Where two 90 mm wide aluminium profiles meet at a right angle in a machine cage, their faces lie flush, and this part holds them square across the joint. From the outer corner, both profiles have slots or tapped ends for M8 screws at 22.5 and 67.5 mm from the edge, usable every 45 mm along the length; the screws are tightened to 14 N m. A person pushing the cage top with 1,000 N puts about 125 N m on one such joint. It sits indoors, in view and within reach of hands, and 500 are needed a year.

The joint has to carry 125 N m by friction under the screw heads. I cover four slot pitches along each profile and two across, which gives 12 holes. The four beyond the corner on one arm lie 31.8 mm from their centre, so each takes 125 / (4 × 0.0318) = 980 N. An M8 at 14 N m clamps with about 8.7 kN and holds some 1.3 kN at a friction of 0.15.

A flat 6 mm plate of 6061-T6 does this, laser-cut in one pass with its 9 mm holes. It measures 178 × 178 mm, set back 1 mm from the profile's edges so that it never stands proud of the corner. The inner corner is closed by a diagonal instead of being cut to an L, which keeps metal where the two arms would otherwise hinge. All corners have a 3 mm radius for the hands.

The part in build123d (millimetres):

```python
"""Corner plate."""

from functools import cache
from build123d import *

GRID = 45  # slot pitch
HALF = GRID / 2
PLATE_T = 6
CLEAR = {3: 3.4, 4: 4.5, 5: 5.5, 6: 6.6, 8: 9, 10: 11, 12: 13.5}  # ISO 273 medium
PLATES = {"Corner plate": (4, 4, 2), "Angle plate": (3, 3, 1), "Square plate": (3, 3, 3), "Splice plate": (4, 2, 2), "Long strap": (3, 1, 1), "Short strap": (2, 1, 1)}  # cells long, high, and across a leg
Z = Vector(0, 0, 1)
CUT = Mode.SUBTRACT


def outline(points):
    """A face within points (x, y), or (x, y, radius) where the corner is rounded."""
    face = Face(Wire.make_polygon([p[:2] for p in points]))
    for x, y, *radius in points:
        if radius and radius[0]:
            face = face.fillet_2d(radius[0], [face.vertices().sort_by_distance((x, y, 0))[0]])
    return face


def plate_holes(kind):
    long, high, leg = PLATES[kind]
    return [(HALF + GRID * i, HALF + GRID * j) for i in range(long) for j in range(high) if i < leg or j < leg]


def plate_outline(kind):
    a, b, leg = (GRID * n - 1 for n in PLATES[kind])
    inner = {"Corner plate": [(a, leg, 3), (leg, b, 3)], "Angle plate": [(a, leg, 3), (leg, leg, 5), (leg, b, 3)]}.get(kind, [(a, b, 3)])
    return [(1, 1, 3), (a, 1, 3), *inner, (1, b, 3)]


def flat_plate(points, holes, thick):
    """A cut plate on z = 0. Holes: (x, y, diameter), or (x, y, width, distance between the ends' centres, angle) for a slot."""
    with BuildPart() as p:
        with BuildSketch() as s:
            add(outline(points))
            for x, y, d, *slot in holes:
                with Locations((x, y)):
                    SlotCenterToCenter(slot[0], d, slot[1], mode=CUT) if slot else Circle(d / 2, mode=CUT)
        extrude(s.sketch, thick, dir=Z)
    return p.part


def sized(points, *size):
    return [(x, y, *size) for x, y in points]


@cache
def make_plate(kind):
    return flat_plate(plate_outline(kind), sized(plate_holes(kind), CLEAR[8]), PLATE_T)


result = make_plate('Corner plate')
```
